A wind turbine's mast hinges at a flanged joint, and cables hang through that joint in a slack loop. As the mast tilts, the flanges must never pinch them. We want an arm, fixed to the mast side, that holds a cable below the joint.

Datum: the joint's face and the mast's axis.

- The hinge line is 400 mm from the axis, level with the joint's face. The mast tilts 90° about it.
- The lower flange is 50 mm thick with a 440 mm bore.
- The arm mounts on two M6 threads, 166 and 188 mm from the axis on the hinge side and 25 mm above the face.
- The cable hangs 150 mm from the axis. Its clamp takes one M6 screw, 16 mm outward of the cable, and must sit at least 100 mm below the face.

The load is about 10 N. Two per mast, one straight toward the hinge and one turned 30° from it round the axis, 600 a year, in damp air.

The arm has to reach down through the lower flange and swing out again with the mast, so its outer edge matters most. I stop it 200 mm from the axis, which is 200 mm from the hinge line. The lower flange's bore reaches no further than 187 mm from that line, so the arm passes with 13 mm to spare. The second arm, turned 30°, has 16 mm.

The rest is a plain S235 plate, 60 x 180 x 6 mm, laser cut. The clamp's M6 thread is 150 mm below the mounting screws, which puts it 125 mm under the joint's face and 75 mm below the flange. The inner edge lies 10 mm past the cable's line, so the clamp sits on a full face.

At 10 N strength is no issue; 6 mm gives the M6 thread six turns. The mounting holes are 6.6 mm. Tumbling takes the sharpness off the cut edges, which would otherwise chafe the cable, and zinc protects the plate.

The part in build123d (millimetres):

```python
"""Cable arm. Screwed to the mast's side of the joint, it lifts the cable's loop clear of both hinge flanges as they part, and lowers it back through the lower one as they shut.

x points outward from the cable's line, 150 mm from the mast's axis; y points up from the mounting screws, 25 mm above the joint's face."""

from build123d import *

STAY_W = 30
STAY_T = 6
STAY_SCREW_PITCH = 22
CABLE_ARM_W, CABLE_ARM_INSET, CABLE_ARM_DROP = 60, 10, 150  # its clamp hangs under the joint, and so is back over the lower flange's bore well before the flanges shut
CLEAR = {5: 5.5, 6: 6.6, 8: 9, 10: 11, 12: 13.5, 16: 17.5, 20: 22, 24: 26, 30: 33}
MAST_CABLE_D = 15
LOOM_D = 10
BRAKE_LOOM_D = 12
PAIR_D = 8
GUIDE_CLIP_D = 25
CLIP = {PAIR_D: (5, 12, 0.8, 1.5, 12), LOOM_D: (5, 12, 0.8, 1.5, 13), BRAKE_LOOM_D: (6, 15, 1, 1.8, 16), MAST_CABLE_D: (6, 15, 1, 1.8, 16), GUIDE_CLIP_D: (6, 15, 1, 1.8, 22)}  # screw, band's width and thickness, lining, cable to screw
DOWN = (Align.CENTER, Align.CENTER, Align.MAX)
STAY_HOLES = [Pos(CLIP[MAST_CABLE_D][-1] + k * STAY_SCREW_PITCH, 0) for k in range(2)]
CABLE_ARM_HOLE = Pos(CLIP[MAST_CABLE_D][-1], -CABLE_ARM_DROP)

with BuildPart() as part:
    with Locations((CABLE_ARM_W / 2 - CABLE_ARM_INSET, -CABLE_ARM_DROP / 2)):
        Box(CABLE_ARM_W, CABLE_ARM_DROP + STAY_W, STAY_T, align=DOWN)
    with Locations(*STAY_HOLES):
        Hole(CLEAR[6] / 2)
    with Locations(CABLE_ARM_HOLE):
        Hole(6 / 2)  # M6

result = part.part
```
